Two electrical leads leave the sealed vacuum of each gauge capsule, and at each one this part joins a ceramic insulator to the metal cover, leak-tight. The cover is nickel alloy 625, 4 mm thick, with a 6 mm hole; measured from its inner face, the alumina insulator, 4.4 mm across and 5.5 mm long, starts at 0.5 mm, and a live contact spring 1.7 mm across runs inward from it along the axis. Outside the cover there is a 9 mm hole in an aluminium plate to stand in, the pressure across the joint is one atmosphere, and the capsule is baked at 250 °C and then kept at 100 °C; 6,000 pieces a year cover both leads.

Alumina cracks if the metal brazed to it shrinks very differently. Kovar grows about as little as alumina, so it goes between the ceramic and the nickel alloy, which grows about twice as much. Its 0.72 mm wall is thin enough to give a little.

The body is 5.94 mm across, leaving 0.03 mm a side in the cover for braze. The bore is 4.5 mm, leaving 0.05 mm a side round the insulator.

Both joints are brazed at once with the outer side up, so each part needs something to rest on. A 7.5 mm rim, 1 mm thick, sits on the cover and clears the aluminium plate by 0.75 mm. At the lower end a ledge 0.5 mm thick holds the insulator. Its 3.7 mm mouth keeps the sleeve 1 mm from the live spring.

The part is round throughout and is turned from bar.

The model, in OpenSCAD:

```openscad
// Feedthrough sleeve.

$fn = 96;

COVER_T = 4;
BRAZE_GAP = 0.06;
SLEEVE_D = 6;
SLEEVE_BORE = 4.5;
SLEEVE_RIM = 7.5;
SLEEVE_H = 5;
SLEEVE_MOUTH = 3.7;
SLEEVE_LEDGE = 0.5;

// half section, turned about the z axis
rotate_extrude()
    polygon([
        [SLEEVE_MOUTH / 2, 0],
        [(SLEEVE_D - BRAZE_GAP) / 2, 0],
        [(SLEEVE_D - BRAZE_GAP) / 2, COVER_T],
        [SLEEVE_RIM / 2, COVER_T],
        [SLEEVE_RIM / 2, SLEEVE_H],
        [SLEEVE_BORE / 2, SLEEVE_H],
        [SLEEVE_BORE / 2, SLEEVE_LEDGE],
        [SLEEVE_MOUTH / 2, SLEEVE_LEDGE]
    ]);
```
